In a toy's wheel drive, this gear takes the motor's turn through a right angle and passes it on. Heights are along its own axis, from the level of the motor's axis, which crosses it squarely.

- Input: a motor pinion with 8 teeth, module 0.5, 20 degrees, shifted +0.3. Its face lies 4.9 to 9.4 mm from this gear's axis, above the toothed side. Reduce 3:1.
- Output: a 27-tooth wheel, same module, shifted -0.3, at 9.0 mm between axes and from -1.3 to 0.7 mm. Reduce 3:1 again.
- That wheel's hub, 3.5 mm across, lies below -1.3 mm and limits this gear's radius there to 7.2 mm.
- Runs on a fixed 1.5 mm steel pin between bosses at -4.72 and +4.12 mm.
- 3,000 rpm; 2.5 mN m running and about 4.5 mN m with the robot's wheel held. Greased.
- 200,000 a year.

Both sets of teeth come in one acetal injection moulding, which needs no joint between them and runs well on a steel pin.

The ratios give 24 crown teeth and a 9-tooth pinion. The crown teeth lie 5.9 to 6.9 mm from the axis, on a disc of 7.05 mm radius that clears the next hub. They rise from -2.8 to -1.7 mm. That leaves 0.4 mm under the 27-tooth wheel, which passes over them, and about 0.2 mm at the tips and roots of the motor pinion.

At 4.5 mN m the crown teeth see 0.7 N and the small pinion 2 N. The pinion is shifted +0.3, which reduces undercut on so few teeth and leaves 1.0 mm between root and bore.

The bore is 1.58 mm, with a chamfer at the foot so that it finds the pin. Hubs reach from -4.6 to +4.0 mm, leaving about 0.12 mm at each boss and keeping the crown in mesh.

The part in FreeCAD (millimetres):

```python
"""Crown gear."""

import math
import FreeCAD as App
import Part
from FreeCAD import Vector

MODULE, SHIFT, BACKLASH = 0.5, 0.3, 0.1
STAGES = [(8, 24), (9, 27), (10, 26), (10, 26)]  # pinion and wheel, from the motor on
GEAR_PIN = (1.5, 16)
LEAD_IN = 0.35
CROWN_TEETH = (-2.8, -1.7)
FIRST_PLANE = (-1.3, 0.7)
GEAR_FEET = (-2.4, -4, -4.6)
CROWN_TOP = 4


def sin(degrees):
    return math.sin(math.radians(degrees))


def cos(degrees):
    return math.cos(math.radians(degrees))


def tan(degrees):
    return math.tan(math.radians(degrees))


def polar(r, angle, z=0):
    return Vector(r * cos(angle), r * sin(angle), z)


def lead_in(d, z):
    """A chamfer at the lower mouth of a hole."""
    return Part.makeCone(d / 2 + LEAD_IN + 0.1, d / 2 - 0.1, LEAD_IN + 0.2, Vector(0, 0, z - 0.1))


def involute(angle):
    return math.tan(angle) - angle


def half_tooth(teeth, shift, r):
    """Half the angle, in radians, that a 20 degree involute tooth takes up at radius r."""
    pitch = MODULE * teeth / 2
    thickness = MODULE * (math.pi / 2 + 2 * shift * tan(20)) - BACKLASH / 2
    return thickness / (2 * pitch) + involute(math.radians(20)) - involute(math.acos(min(pitch * cos(20) / r, 1)))


def spur(teeth, shift, z0, z1):
    pitch = MODULE * teeth / 2
    tip, root = pitch + MODULE * (shift + (0.85 if shift > 0 else 1)), pitch + MODULE * (shift - 1.25)
    foot = max(pitch * cos(20), root + 0.02)
    middle = (foot + tip) / 2

    def flank(s, r, k):
        return polar(r, 360 * k / teeth + s * math.degrees(half_tooth(teeth, shift, r)), z0)

    edges = []
    for k in range(teeth):
        edges += [
            Part.LineSegment(flank(-1, root, k), flank(-1, foot, k)).toShape(),
            Part.Arc(flank(-1, foot, k), flank(-1, middle, k), flank(-1, tip, k)).toShape(),
            Part.LineSegment(flank(-1, tip, k), flank(1, tip, k)).toShape(),
            Part.Arc(flank(1, tip, k), flank(1, middle, k), flank(1, foot, k)).toShape(),
            Part.LineSegment(flank(1, foot, k), flank(1, root, k)).toShape(),
            Part.LineSegment(flank(1, root, k), flank(-1, root, (k + 1) % teeth)).toShape(),
        ]
    return Part.Face(Part.Wire(edges)).extrude(Vector(0, 0, z1 - z0))


def crown_section(radius):
    """Across a crown tooth at this radius, where it meets the pinion as a rack of that pitch would."""
    pinion, teeth = STAGES[0]
    rolling = radius * pinion / teeth
    slope = math.tan(math.acos(MODULE * pinion / 2 * cos(20) / rolling))
    half = math.pi * radius / teeth - rolling * half_tooth(pinion, SHIFT, rolling) - BACKLASH / 2
    low, high = (min(half + (-z - rolling) * slope, 0.75) for z in CROWN_TEETH)
    corners = [(-low, CROWN_TEETH[0]), (low, CROWN_TEETH[0]), (high, CROWN_TEETH[1]), (-high, CROWN_TEETH[1])]
    return Part.makePolygon([Vector(radius, y, z) for y, z in corners + corners[:1]])


back = CROWN_TEETH[0]
tooth = Part.makeLoft([crown_section(5.9), crown_section(6.9)], True, True)

hub = Part.makeCone(3, 3.1, back - 1.3 - GEAR_FEET[2], Vector(0, 0, GEAR_FEET[2]))
disc = Part.makeCylinder(7.05, 1.3, Vector(0, 0, back - 1.3))
crown = [tooth.rotated(Vector(0, 0, 0), Vector(0, 0, 1), 360 * k / STAGES[0][1]) for k in range(STAGES[0][1])]
pinion = spur(STAGES[1][0], SHIFT, back, FIRST_PLANE[1] + 0.2)
height = CROWN_TOP - FIRST_PLANE[1]
peg = Part.makeCone(3.4 / 2, 3.4 / 2 - height * tan(1), height, Vector(0, 0, FIRST_PLANE[1]))
gear = disc.multiFuse([hub, pinion, peg] + crown).removeSplitter()

bore = GEAR_PIN[0] + 0.08
gear = gear.cut(Part.makeCylinder(bore / 2, 20, Vector(0, 0, -10)))
gear = gear.cut(lead_in(bore, GEAR_FEET[2]))

result = gear
Part.show(result)
```
